The torch axis of a welding robot is driven by a spur pair, and this is its small gear. It meshes with a wheel of 76 teeth, module 1, 20° pressure angle and 9 mm face, whose axis lies 56 mm away. It sits on a 10 mm shaft with a 3 mm wide key that stands 1.2 mm proud, and is clamped between a washer level with the wheel's lower face and a spacer ring 12 mm above that. The housing around it is 40 mm in bore. It carries up to 1.5 N m at 4400 rpm, reversing constantly, in semi-fluid grease. Annual quantity: 600.

Centre distance and wheel leave one answer for the teeth: 2 × 56 − 76 = 36. The tip diameter of 38 mm clears the housing by 1 mm.

The tooth force is small, 1.5 / 0.018 = 83 N, which bends a 9 mm wide tooth with only about 25 MPa. Wear from fast reversing decides the material, so the gear is hobbed from 16MnCr5 and case-hardened. The bore is ground afterwards, since hardening moves it and the teeth must run true to the shaft.

A hub 18 mm across and 3 mm long fills the height up to the spacer ring and lengthens the bore to 12 mm. The keyway is broached right through, 0.2 mm higher than the key, and leaves 2.6 mm of hub above it. The teeth are thinned by 0.05 mm for backlash.

The model, in FreeCAD:

```python
"""J6 pinion."""

import math
import FreeCAD as App
import Part
from FreeCAD import Vector

LEAD = 0.5  # lead-in chamfer of seats and pilots


def polar(r, angle):
    return Vector(r * math.cos(math.radians(angle)), r * math.sin(math.radians(angle)), 0)


GEAR_MODULE = 1
PINION_TEETH = 36
GEAR_WIDTH = 9
BACKLASH = 0.05
MITRE_BORE = 10


def spur_outline(teeth):
    """Involute teeth of 20 degrees, one of them on +x."""
    pitch = GEAR_MODULE * teeth / 2
    base, root, tip = pitch * math.cos(math.radians(20)), pitch - 1.25 * GEAR_MODULE, pitch + GEAR_MODULE
    involute = lambda r: math.tan(math.acos(min(base / r, 1))) - math.acos(min(base / r, 1))
    half = lambda r: math.degrees((math.pi * GEAR_MODULE / 2 - BACKLASH) / (2 * pitch) + involute(pitch) - involute(r))
    edges = []
    for k in range(teeth):
        rising, falling = ([polar(r, 360 * k / teeth + side * half(r)) for r in (root, pitch, tip)] for side in (-1, 1))
        edges += [
            Part.Arc(*rising).toShape(),
            Part.LineSegment(rising[2], falling[2]).toShape(),
            Part.Arc(*falling[::-1]).toShape(),
            Part.LineSegment(falling[0], polar(root, 360 * (k + 1) / teeth - half(root))).toShape(),
        ]
    return Part.Face(Part.Wire(edges))


PINION_HUB = (18, 3)
PINION_KEY = (3, 9)
PINION_DEPTH = GEAR_WIDTH + PINION_HUB[1]
KEYWAY_TOP = MITRE_BORE / 2 + 1.4

pinion = spur_outline(PINION_TEETH).extrude(Vector(0, 0, GEAR_WIDTH))

# hub, with a conical neck at its foot
neck = Part.makeCone(PINION_HUB[0] / 2 + 1, PINION_HUB[0] / 2, 1, Vector(0, 0, GEAR_WIDTH))
hub = Part.makeCylinder(PINION_HUB[0] / 2, PINION_HUB[1] - 1, Vector(0, 0, GEAR_WIDTH + 1))
pinion = pinion.fuse(neck.fuse(hub)).removeSplitter()

# bore, with its lead-in at the hub end
bore = Part.makeCylinder(MITRE_BORE / 2, PINION_DEPTH - LEAD)
lead_in = Part.makeCone(MITRE_BORE / 2, MITRE_BORE / 2 + LEAD, LEAD, Vector(0, 0, PINION_DEPTH - LEAD))
pinion = pinion.cut(bore.fuse(lead_in))

# keyway
keyway = Part.makeBox(KEYWAY_TOP, PINION_KEY[0], PINION_DEPTH, Vector(0, -PINION_KEY[0] / 2, 0))
pinion = pinion.cut(keyway).removeSplitter()

result = pinion
Part.show(result)
```
